On the front of a drawing robot's controller a display lies on the flat case face, under a clear window. A frame must hold both down and cover their edges.

Datum: the display's centre, and the case face.

- Display: 64 x 43 x 3 mm. Window sheet on top of it: 64 x 43 x 0.5 mm.
- Keep a visible area of 54 x 35 mm open, its centre 1 mm above the datum.
- Two holes of 2.2 mm in the face, 28 mm to each side and 24 mm below the datum, are there to place the frame. The face is 1.8 mm thick, and nothing may stand out behind it.
- Room: the case ends 36 mm to each side and 24.5 mm above, and its corners are rounded to 4 mm. A key's opening starts 27.2 mm below.
- Load: handling only. Indoors.
- One is needed.

For a single frame, sintering in PA12 is the cheapest way to get a pocket, a sloped window and pegs in one piece. It is built face up and glued to the case.

The outline is 71 x 50 mm and 4.9 mm high, just inside the case's edges, with sides that lean in by 2 degrees and a 1.2 mm chamfer. The pocket is 64.5 x 43.5 mm and 3.6 mm deep. Display and sheet together are 3.5 mm, so as drawn they are held with 0.1 mm to spare and not squeezed. Sintering can miss that depth by 0.2 to 0.3 mm, so the frame is first laid on dry: if it doesn't reach the case face all round, the lip's underside is scraped until it does. If the pocket comes out too deep, display and sheet have up to 0.4 mm of play; if they rattle, strips of adhesive tape under the lip take it up. A 1.3 mm lip remains over their edges.

The window opens at 15 degrees, from 54.3 x 35.3 mm to 55 x 36 mm at the front, so that the lip doesn't shade the picture. Its corners are rounded to only 0.8 mm at the front and 0.45 mm at the lip's back edge, and so, as drawn, just clear the corners of the visible area, by 0.03 mm; its sides clear it by 0.15 mm. Sintering can miss by more than either, so where the window's edge covers the picture when the frame is laid on dry, it is filed back before gluing. A rounding of 1.5 mm at the front would cover them by 0.3 mm.

The frame reaches lower than it does high. That leaves a 4.25 mm lower wall, in which two 2 mm pegs stand. They are 1.8 mm long and end flush behind the face. A shallow groove runs from the window down to the lower edge.

CAD program (FreeCAD, mm):

```python
"""Bezel. The origin is the middle of the frame's outline, on the case face and 1 mm below the display's centre; z points away from the case.
BEZEL_Y and DISPLAY_Y count from the controller's centre."""

import math
import FreeCAD as App
import Part
from FreeCAD import Vector

LEAD_IN = 0.3
BRICK_R = 4
BRICK_WALL = 1.8
BEZEL_W = 71
BEZEL_H = 50
BEZEL_T = 4.9
BEZEL_Y = 29.5
LENS_T = 0.5
WINDOW, DISPLAY, DISPLAY_Y = (54, 35), (64, 43, 3), 30.5
Z = Vector(0, 0, 1)
BOTH = (1, -1)


def rounded_rectangle(width, height, radius, center):
    """A wire parallel to XY, with round corners."""
    x, y = width / 2 - radius, height / 2 - radius
    corners = [(x, y, 0), (-x, y, 90), (-x, -y, 180), (x, -y, 270)]
    arcs = [Part.makeCircle(radius, center + Vector(cx, cy, 0), Z, a, a + 90) for cx, cy, a in corners]
    edges = []
    for i, arc in enumerate(arcs):
        following = arcs[(i + 1) % 4]
        edges += [arc, Part.makeLine(arc.Vertexes[-1].Point, following.Vertexes[0].Point)]
    return Part.Wire(edges)


def tapered_block(width, height, radius, center, amount, taper):
    """A rounded block that narrows from its center plane along z; a negative amount goes down."""
    inset = abs(amount) * math.tan(math.radians(taper))
    start = rounded_rectangle(width, height, radius, center)
    end = rounded_rectangle(width - 2 * inset, height - 2 * inset, radius - inset, center + Z * amount)
    return Part.makeLoft([start, end], True, True)


def peg(diameter, length, point):
    """A round peg from the point down, with a lead-in."""
    stud = Part.makeCylinder(diameter / 2, length, point, -Z)
    tip = [e for e in stud.Edges if abs(e.CenterOfMass.z - (point.z - length)) < 1e-4]
    return stud.makeChamfer(LEAD_IN, tip)


BEZEL_PEGS = [(s * (DISPLAY[0] / 2 - 4), BEZEL_Y - BEZEL_H / 2 + 2) for s in BOTH]


def bezel_room():
    width, height = DISPLAY[0] + 0.5, DISPLAY[1] + 0.5
    corner = Vector(-width / 2, DISPLAY_Y - BEZEL_Y - height / 2, 0)
    return Part.makeBox(width, height, DISPLAY[2] + LENS_T + 0.1, corner)


def make_bezel():
    bezel = tapered_block(BEZEL_W, BEZEL_H, BRICK_R - 0.5, Vector(0, 0, 0), BEZEL_T, 2)
    top = [e for e in bezel.Edges if abs(e.CenterOfMass.z - BEZEL_T) < 1e-4]
    bezel = bezel.makeChamfer(1.2, top)
    bezel = bezel.cut(bezel_room())
    window = tapered_block(
        WINDOW[0] + 1,
        WINDOW[1] + 1,
        0.8,  # a larger rounding would cover the visible area's corners
        Vector(0, DISPLAY_Y - BEZEL_Y + 1, BEZEL_T),
        DISPLAY[2] - BEZEL_T,
        15,
    )
    bezel = bezel.cut(window)
    # the seam from the window down toward the keys
    bezel = bezel.cut(Part.makeBox(1, BEZEL_H, 0.8, Vector(-0.5, -BEZEL_H, BEZEL_T - 0.4)))
    pegs = [peg(2, BRICK_WALL, Vector(x, y - BEZEL_Y, 0)) for x, y in BEZEL_PEGS]
    return bezel.multiFuse(pegs).removeSplitter()


result = make_bezel()
Part.show(result)
```
